A potted speed controller, 24 mm wide, is screwed down on the milled aluminium floor of a drone's motor mount and gives off roughly 15 W in hover. Measured outward from the rotor's axis, the solid floor starts at −4 mm, the controller ends at 21 mm, two M3 screws pass at 2 and 14 mm on the centreline, and 0.5 mm is left between the faces. The controller's long edges are rounded to 1.5 mm. It is slid in from the mount's open outer end, its tail going into the arm's tube, and its screws are put in last, from below. Design what fills that gap and carries the heat across it, for 600 places a year.

Two hard faces touch only at their high spots, so the gap needs something soft that conducts. Silicone sheet filled with ceramic powder does that, insulates electrically and stands the heat; plain silicone, at about 0.2 W/m K, conducts too little. Paste would also work, but it is messy to apply and to clean off when a controller is changed.

The pad is 0.5 mm thick, as the gap is. It measures 24 × 24 mm: the full width of the controller, and the length where floor and controller overlap, less 0.5 mm at each end so that it doesn't creep out. Two 3.4 mm holes clear the screws. These come after the controller, so during assembly only the pad's own tack keeps it in place, and the sheet must be a tacky one: the pad is pressed onto the floor, hole over hole, and the controller is slid in 1 to 2 mm above it and let down. Corners have a 1 mm radius.

That leaves about 557 mm², of which the controller's flat underside, 21 mm wide between its rounded edges, touches about 486 mm². At an assumed 1.5 W/m K the resistance is 0.0005 / (1.5 × 0.000486) = 0.69 K/W, so 15 W costs about 10 K. It is laser cut from sheet.

CAD program (FreeCAD, mm):

```python
"""Thermal pad."""

import FreeCAD as App
import Part
from FreeCAD import Vector

CLEAR = {2.5: 2.9, 3: 3.4, 4: 4.5, 5: 5.5}
TUBE_END = -4
ESC_FRONT = 21
ESC_W = 24
ESC_SCREW_XS = (2, 14)
PAD_T = 0.5

length = ESC_FRONT - TUBE_END - 1
pad = Part.makeBox(
    length, ESC_W, PAD_T,
    Vector((TUBE_END + ESC_FRONT) / 2 - length / 2, -ESC_W / 2, 0),
)
corners = [e for e in pad.Edges if e.BoundBox.ZLength > PAD_T / 2]
pad = pad.makeFillet(1, corners)

for x in ESC_SCREW_XS:
    pad = pad.cut(Part.makeCylinder(CLEAR[3] / 2, PAD_T + 2, Vector(x, 0, -1)))

result = pad
Part.show(result)
```
